A fixed screen separates an operator from the machine next door. It hangs on that operator's machine and doesn't touch the floor. It has four uprights, and this is one of them. Crossbars 40 mm square join the uprights at top and bottom, and on one side also halfway up. Clear panes and two hanging brackets attach at heights that the fitters settle at the bench, with M5 and M8 screws. The screen should cover at least from 150 to 1,600 mm above the floor, below a machine top at 1,800 mm. People may push it with 100 N. Twenty uprights go into a year's machines.

Since the fittings' heights are settled at the bench, the post shouldn't have drilled holes at all. Slotted aluminium extrusion answers that: nuts slide along its grooves to wherever they are wanted. It is bought as standard 6063 bar, so no die has to be paid for, and the only work is a saw cut.

The section is 40 x 40 mm, which lies flush with the 40 mm crossbars. All four sides have the same groove, 8.2 mm wide at the mouth and 20 mm inside, so one post serves at any corner and either way up. M5 and M8 slot nuts both fit it.

Each post is 1,580 mm long. Hung 95 mm off the floor it reaches 1,675 mm, which covers the height asked and leaves room to sweep below.

The part in build123d (millimetres):

```python
"""Guard post."""

from functools import cache
from build123d import *

TUBE = 40
HALF = TUBE / 2
GUARD_H = 1580
SLOT = [(4.1, 20), (4.1, 15.5), (6.9, 15.5), (6.9, 18), (10, 18), (10, 11.5), (6.3, 7.8)]  # half a groove
CORE_D, VOID, VOID_AT = 6.8, 6, 15


def extrusion_outline():
    side = [(HALF - 1.5, HALF), *SLOT, *[(-x, y) for x, y in reversed(SLOT)], (1.5 - HALF, HALF)]
    return [(x * c - y * s, x * s + y * c) for c, s in ((1, 0), (0, 1), (-1, 0), (0, -1)) for x, y in side]


def extrusion(length):
    with BuildPart() as member:
        with BuildSketch():
            Polygon(*extrusion_outline(), align=None)
            Circle(CORE_D / 2, mode=Mode.SUBTRACT)
            with GridLocations(2 * VOID_AT, 2 * VOID_AT, 2, 2):
                Rectangle(VOID, VOID, mode=Mode.SUBTRACT)
        extrude(amount=length)
    return member.part


@cache
def make_guard_post():
    return extrusion(GUARD_H)


result = make_guard_post()
```
